- Top cover of a floor robot's rear body; also carries a scanner and antennas.
- (x rearward, y right) in mm from the drive axle's middle. All supports are level.
- Walls below: front at x 118, 200 wide, widening at 45° to 900; rear at x 1,262. The corner beyond x 1,077 and y 190 stays open for an exhaust.
- M5 threads below: x 490 and 1,028 at y −340, −130, 80; (1,100, −425), (1,225, −425), (1,225, −210), (1,225, −60); (580, 415), (930, 415), (1,040, 415); (231, ±192), (419, ±379).
- Scanner, 1.3 kg, at (430, 0): three M4 on a 140 circle, one foremost; cable through the middle.
- M12 antennas at (370, ±275).
- Small covers at (630, 60) and (910, 60), each over a 25 mm hole, with M4 at ±24 along x.
- Exhaust bracket: M5 at (1,178, 171) and (1,202, 171).
- 150 a year.

All supports lie at one height and the walls below close the sides, so the roof can be a flat sheet. It is laser cut from 2 mm DC01 and needs no brake work. The outline follows the walls: a pointed front, 900 mm across the body and a notch at the exhaust corner. At 1,144 × 900 mm it comes from one sheet without a seam.

Seventeen 5.5 mm holes take M5 screws into the supports below. Parts on top are screwed on from above, so the sheet has 6 mm holes for M4 and 7 mm for M5 flush rivet nuts. The antennas have 12.5 mm holes.

The scanner stands 60 mm ahead of the first cross support, which keeps its weight close to a stiff line. A 60 mm hole under it passes the cable. The finish is white powder coat.

The model, in FreeCAD:

```python
"""High roof."""

import math
import FreeCAD as App
import Part
from FreeCAD import Vector

HALF = 450
REAR_X = 1262
T = 2  # the sheet's thickness
NUT_HOLE = {4: 6, 5: 7, 6: 9, 8: 11}
PROW_X = 118
PROW_HALF = 100
NOTCH_X = 1077
NOTCH_Y = 190
LIDAR_X = 430
LIDAR_FOOT_PCD = 140
PUCKS = [(370, -275), (370, 275)]
ROOF_LUGS = [(630, 60), (910, 60)]
ROOF_EDGE_SCREWS = {"Mains": [(1100, -425), (1225, -425), (1225, -210), (1225, -60)], "Control": [(580, 415), (930, 415), (1040, 415)]}
PROW_SCREWS, PROW_LIP = (145, 410), 30  # along each wing
EXHAUST = (1190, 284)
EXHAUST_D = 114.3
STAY_SCREWS = [(-12, -56), (12, -56)]
BAY_POST_X = (490, 1028)
ROOF_SCREWS_Y = (-340, -130, 80)


def polar(r, angle):
    return r * math.cos(math.radians(angle)), r * math.sin(math.radians(angle))


def circle_of(pcd, count, start=0):
    return [polar(pcd / 2, start + k * 360 / count) for k in range(count)]


def slab(points, t):
    """A polygon; a third number rounds that corner."""
    corners = [Vector(p[0], p[1], 0) for p in points]
    solid = Part.Face(Part.makePolygon(corners + corners[:1])).extrude(Vector(0, 0, t))
    for x, y, r in (p for p in points if len(p) == 3):
        middle = Vector(x, y, t / 2)
        solid = solid.makeFillet(r, [e for e in solid.Edges if e.CenterOfMass.distanceToPoint(middle) < 0.001])
    return solid


def holes(places, d):
    return [Part.makeCylinder(d / 2, T + 2, Vector(x, y, -1)) for x, y in places]


WING_SCREWS = [(PROW_X + (along + PROW_LIP / 2) / math.sqrt(2), s * (PROW_HALF + (along - PROW_LIP / 2) / math.sqrt(2))) for along in PROW_SCREWS for s in (-1, 1)]
BOW_SCREWS = [(x, y) for x in BAY_POST_X for y in ROOF_SCREWS_Y]
HIGH_ROOF_SCREWS = BOW_SCREWS + ROOF_EDGE_SCREWS["Mains"] + ROOF_EDGE_SCREWS["Control"] + WING_SCREWS

wing = PROW_X + HALF - PROW_HALF
part = slab([(PROW_X, -PROW_HALF), (wing, -HALF), (REAR_X, -HALF, 2), (REAR_X, NOTCH_Y, 2), (NOTCH_X, NOTCH_Y), (NOTCH_X, HALF, 2), (wing, HALF), (PROW_X, PROW_HALF)], T)
cuts = holes(HIGH_ROOF_SCREWS, 5.5)
cuts += holes([(EXHAUST[0] + u, EXHAUST[1] - EXHAUST_D / 2 + v) for u, v in STAY_SCREWS], NUT_HOLE[5])
cuts += holes([(LIDAR_X, 0)], 60)
cuts += holes([(LIDAR_X + x, y) for x, y in circle_of(LIDAR_FOOT_PCD, 3, 180)] + [(x + u, y) for x, y in ROOF_LUGS for u in (-24, 24)], NUT_HOLE[4])
cuts += holes(ROOF_LUGS, 25)
cuts += holes(PUCKS, 12.5)

result = part.cut(cuts)
Part.show(result)
```
